The magazine trolley's shelves hang between its corner posts on lengthwise rails, and the same rail serves as a guard above each shelf. There are six to a trolley, so 1,200 a year.

The posts are 25.4 mm square, at 480 mm between centres, and the rail is welded between their facing sides at both ends, all round. At a shelf, the sheet's downturned lip is welded to the rail's inner face, from 2 to 17 mm below the rail's top.

If all the magazines end up on one shelf, that is 400 N, half of it on each rail, spread along its length. A lean on the push handle also puts up to 40 N m of bending into one end. It's a cleanroom: wiped with alcohol, no paint, nothing sharp for gloves to catch on.

The gap between the posts sets the length: 480 − 25.4 = 454.6 mm. The shelf's lip sets the height, since it reaches 17 mm down. A 19.05 mm square tube covers it, and its 2 mm corner radii are kind to gloves. Stainless 304 needs no paint; the tube is only sawn and drilled.

A 1.2 mm wall is enough. With 200 N spread along it, and its ends taken as free to turn, the middle sees 200 x 454.6 / 8 / 454 mm³ = 25 MPa. The lean on the handle asks more: 40,000 / 454 = 88 MPa at the rail's end, under half the yield stress of about 205 MPa.

Both ends are welded shut, so trapped air would blow through the last bit of weld. One 3 mm vent at mid-length lets it out. The hole takes only 3.6 mm² from the section, well away from the loaded ends.

CAD program (CadQuery, mm):

```python
"""Side rail, drawn upright: z runs along it, from mid-length. In the trolley the +y face, with the vent, looks down, clear of the shelf's lip."""

import cadquery as cq

TUBE = 19.05
TUBE_R = 2
TUBE_WALL = 1.2
VENT = 3
POST = 25.4
POST_SPAN = 240

SIDE_RAIL_L = 2 * POST_SPAN - POST

bore = (
    cq.Workplane("XY")
    .box(TUBE - 2 * TUBE_WALL, TUBE - 2 * TUBE_WALL, SIDE_RAIL_L)
    .edges("|Z")
    .fillet(TUBE_R - TUBE_WALL)
)
vent = cq.Workplane("XZ").circle(VENT / 2).extrude(-TUBE)

result = (
    cq.Workplane("XY")
    .box(TUBE, TUBE, SIDE_RAIL_L)
    .edges("|Z")
    .fillet(TUBE_R)
    .cut(bore)
    .cut(vent)
)
```
